The second compound gear in a servo turns between two bronze bushes. This part is its pinion and whatever it turns on.

From the lower bush's thrust face, z = 0:
- Lower bush: bore 2 H7, down to z = -2.5. Upper bush: bore 2 H7, z 5.2 to 8.5. End float 0.2. The bores are chamfered where the shaft enters, the lower by 0.1 and the upper by 0.2.
- A 43-tooth wheel sits like a hat over the lower bush, its top at z 0.1 to 1.7 and its teeth at z -4.9 to -3.4; the toothed hole in its top is 3.09 across.
- Drives 49 teeth, module 0.3, 20 degrees, shift -0.5, at 8.7 distance, z 2.1 to 4.9. Backlash 0.03.

At stall it passes on 0.2 N m, with 150 N on the upper bush and 40 N on the lower. It runs at about 1,000 rpm in grease. Make 20,000 a year.

At 8.7 distance the pinion has nine teeth and a root only 2.25 across. Bored for a fixed pin it would have almost no wall, so pinion and shaft are one piece.

The force at the teeth is 0.2 / 0.00135 = 150 N on a face of 2.8. That calls for 16MnCr5, case-hardened after turning and hobbing. A shift of +0.5 avoids undercut, and the addendum is shortened to 0.85 to keep the tips from coming to a point.

Both journals are ground to 1.96, for 0.04 of play, and lie below the tooth root, so the hob runs out freely. The upper one is 3.2 long and bends at about 150 x 1.7 / 0.74 = 345 MPa; a 0.12 radius eases its root. The lower one is 2.4 long.

Over the first 1.7 mm the teeth are turned down to 3.1, which presses into the wheel's top and stands 0.1 below that top as the thrust face.

The model, in CadQuery:

```python
"""Pinion 2. Cut on its shaft, which turns in the lower bush (POST_BUSH) and in the upper one (FAR_BUSH)."""

import math
import cadquery as cq

MODULE, TEETH, SHIFT, ADDENDUM = 0.3, 9, 0.5, 0.85
PRESSURE_ANGLE = 20
BACKLASH = 0.05  # modules off each tooth; with the mating wheel's, 0.03 mm in all
ROOT_ROUND = 0.45  # modules of each gap's depth that are rounded
PLAY = 0.04  # of a journal in its bore; pressing takes up to 0.01 of it
BREAK = 0.1  # chamfer on small turned edges

TIP_D = MODULE * (TEETH + 2 * ADDENDUM + 2 * SHIFT)
ROOT_D = MODULE * (TEETH - 2.5 + 2 * SHIFT)

POST_BUSH, FAR_BUSH = 2, 2  # bore: H7
LENGTH, SPIGOT_D, SPIGOT_L = 5, 3.1, 1.7
SPIGOT_LEAD = 0.2
POST_JOURNAL, FAR_JOURNAL = (POST_BUSH, 2.4, 0.12), (FAR_BUSH, 3.2, 0.12)  # bore, length, root_r


def polar(radius, degrees):
    return radius * math.cos(math.radians(degrees)), radius * math.sin(math.radians(degrees))


def tooth_gaps(length):
    """The gaps between involute teeth, from the root to just past the tip. The first tooth lies on +x."""
    alpha, half_pitch = math.radians(PRESSURE_ANGLE), 180 / TEETH
    pitch_r = MODULE * TEETH / 2
    base_r = pitch_r * math.cos(alpha)
    tip_r, root_r = TIP_D / 2 + 0.05 * MODULE, ROOT_D / 2
    thickness = MODULE * (math.pi / 2 + 2 * SHIFT * math.tan(alpha) - BACKLASH)
    flank_r = root_r + ROOT_ROUND * MODULE
    foot, top = (math.sqrt(max((r / base_r) ** 2 - 1, 0)) for r in (flank_r, tip_r))
    flank = [  # radius, and angle from the gap's middle
        (base_r * math.hypot(1, roll), half_pitch - math.degrees(thickness / (2 * pitch_r) + math.tan(alpha) - alpha - roll + math.atan(roll)))
        for roll in (foot + (top - foot) * math.sqrt(k / 4) for k in range(5))
    ]
    low, high = ([polar(r, side * angle) for r, angle in flank] for side in (-1, 1))
    gap = (
        cq.Workplane("XY")
        .moveTo(*low[0])
        .threePointArc(low[1], low[2])
        .threePointArc(low[3], low[4])
        .threePointArc((tip_r, 0), high[4])
        .threePointArc(high[3], high[2])
        .threePointArc(high[1], high[0])
        .threePointArc((root_r, 0), low[0])
        .close()
        .extrude(length)
        .val()
    )
    return cq.Workplane("XY").polarArray(0, half_pitch, 360, TEETH).eachpoint(lambda loc: gap.moved(loc))


def pinion():
    """The toothed part of a compound gear's pinion, standing on its spigot."""
    spigot_r, tip_r = SPIGOT_D / 2, TIP_D / 2
    return (
        cq.Workplane("XZ")
        .polyline([
            (0, 0), (spigot_r - SPIGOT_LEAD, 0), (spigot_r, SPIGOT_LEAD), (spigot_r, SPIGOT_L), (tip_r, SPIGOT_L),
            (tip_r, LENGTH - BREAK), (tip_r - BREAK, LENGTH), (0, LENGTH),
        ])
        .close()
        .revolve(360, (0, 0, 0), (0, 1, 0))
        .cut(tooth_gaps(LENGTH))
    )


def journal(bore, length, root_r, lead_in=0.2):
    """A journal, standing on its rounded root."""
    r = (bore - PLAY) / 2
    mid = root_r * (1 - math.sqrt(0.5))
    return (
        cq.Workplane("XZ")
        .lineTo(r + root_r, 0)
        .threePointArc((r + mid, mid), (r, root_r))
        .lineTo(r, length - lead_in)
        .lineTo(r - lead_in, length)
        .lineTo(0, length)
        .close()
        .revolve(360, (0, 0, 0), (0, 1, 0))
    )


result = (
    pinion()
    .union(journal(*POST_JOURNAL).rotate((0, 0, 0), (1, 0, 0), 180))
    .union(journal(*FAR_JOURNAL).translate((0, 0, LENGTH)))
)
```
